Sixteen of these lie in a stack across a wheel's rim and form its motor: electrodes between them, charged to 2.3 kV, must squeeze the inner fourteen with about 130 kPa, while the outer two insulate. The middle is carried round an orbit of 1 mm radius at 50 rpm. From the wheel's axis, stiff rings between the layers hold the edge from 44.5 to 49.2 mm radius. A tyre closes round it at 49.4 mm. A 10.34 mm pilot passes through the middle, and four 1.6 mm screws at 9.2 mm radius, 90° apart, are driven through the stack. Eight contacts, 11° to either side of each screw's radius, must be reached through the layers between 47.2 and 48.2 mm radius by electrode ears 4 mm wide. The workshop needs 240 a year, and the work must not depend on hand skill.

The pressure rises with the square of the field, so the layer must be thin. Acrylic elastomer tape, 0.5 mm thick and stretched 3.5 times both ways, comes down to 0.041 mm. At 2.3 kV that is 56 V/µm, and with a permittivity of 4.7 it gives 132 kPa. The tape is its own adhesive, so it needs no glue on the rings.

Stretched film cannot be cut loose. It is stuck to a stiff liner, which keeps the stretch while the laser cuts and until the layer is laid.

The disc has the rings' radius, 49.2 mm. Its centre hole is 10.4 mm, to pass the pilot. The screw holes are 3.7 mm, far wider than the screws, because a turning thread would catch the tacky film and wind it up. Eight rounded slots, 4.4 × 1 mm, let the ears through to their contacts.

CAD program (CadQuery, mm):

```python
"""Film. One layer of the stack."""

import cadquery as cq

SPOKES, SECTORS = 8, 4
SPOKE_PITCH, SECTOR_PITCH = 360 / SPOKES, 360 / SECTORS
SECTOR_AT = SPOKE_PITCH / 2  # the middle of an electrode, halfway between two spokes of the wheel
TAPE_T = 0.5
STRETCH = 3.5
LAYER_T = TAPE_T / STRETCH ** 2
EAR_W = 4
RIM_R = 49.4
RIM_WALL = 2.2
RIM_INNER_R = RIM_R - RIM_WALL
FILM_R = RIM_R - 0.2
TAB_SPREAD = 34
TABS_AT = SECTOR_AT + TAB_SPREAD, SECTOR_AT - TAB_SPREAD
WINDOW_L, EAR_PLAY = 1, 0.2
NOTCH_R, NOTCH_W = RIM_INNER_R + WINDOW_L, EAR_W + 2 * EAR_PLAY
LANE_AT = SECTOR_AT + SECTOR_PITCH / 2
HUB_LIP_D = 10.4
CLAMP_SCREW_R = 9.2
FILM_HOLE_D = 3.7  # a turning screw must not catch the tacky layers


def windows(angle):
    """The slots over the contacts, one per sector, the first at the angle."""
    return (
        cq.Workplane("XY")
        .polarArray(NOTCH_R - WINDOW_L / 2, angle, 360, SECTORS)
        .slot2D(NOTCH_W, WINDOW_L, 90)
        .extrude(LAYER_T)
    )


layer = (
    cq.Workplane("XY")
    .circle(FILM_R)
    .circle(HUB_LIP_D / 2)
    .polarArray(CLAMP_SCREW_R, LANE_AT, 360, SECTORS)
    .circle(FILM_HOLE_D / 2)
    .extrude(LAYER_T)
)
for angle in TABS_AT:
    layer = layer.cut(windows(angle))

result = layer
```
